Under a small lift-off hatch, an inspection crawler has a recess with its setting keypad. This part is the bottom of that recess.

- It closes a stainless frame from below. The frame's opening is 80 × 94 mm, its outside 96 × 110 mm.
- A self-adhesive keypad of 62 × 76 mm lies centred on top. Its display body, 48 × 24 mm and 6 mm deep, hangs through, centred 18 mm from the middle along the long side.
- The hatch has no latch. A magnet strip on its underside, 6 mm wide and just outside the keypad, must hold to this part.
- Rain and dirt may enter the recess but must not pass to the electronics below.
- Yearly need: 120.

The magnet strip decides the material. Common 304 stainless hardly attracts it, so the floor is 430, a ferritic stainless that is magnetic and can still be welded to the frame. It is laser cut from 1.5 mm sheet.

At 88 × 102 mm it laps the frame's opening by 4 mm all round. It also stays 4 mm inside the frame's outer edge, which leaves a ledge for a weld round the whole rim. That joint is tight without a gasket.

The only opening is for the display, 48.6 × 24.6 mm, which gives its body 0.3 mm on each side. The keypad covers it and sticks to at least 6.7 mm of metal on every side, so the adhesive seals the hole. The rest stays flat and unbroken for keypad and magnet.

The part in CadQuery (millimetres):

```python
"""Hatch floor."""

import cadquery as cq

cover_t = 1.5
hatch_size = (88, 102)
display_size = (48, 24, 6)
display_y = 18

window = (
    cq.Workplane("XY")
    .center(0, display_y)
    .rect(display_size[0] + 0.6, display_size[1] + 0.6)
    .extrude(cover_t)
    .edges("|Z")
    .fillet(2)
)

floor = (
    cq.Workplane("XY")
    .rect(*hatch_size)
    .extrude(cover_t)
    .edges("|Z")
    .fillet(2)
    .cut(window)
)

result = floor
```
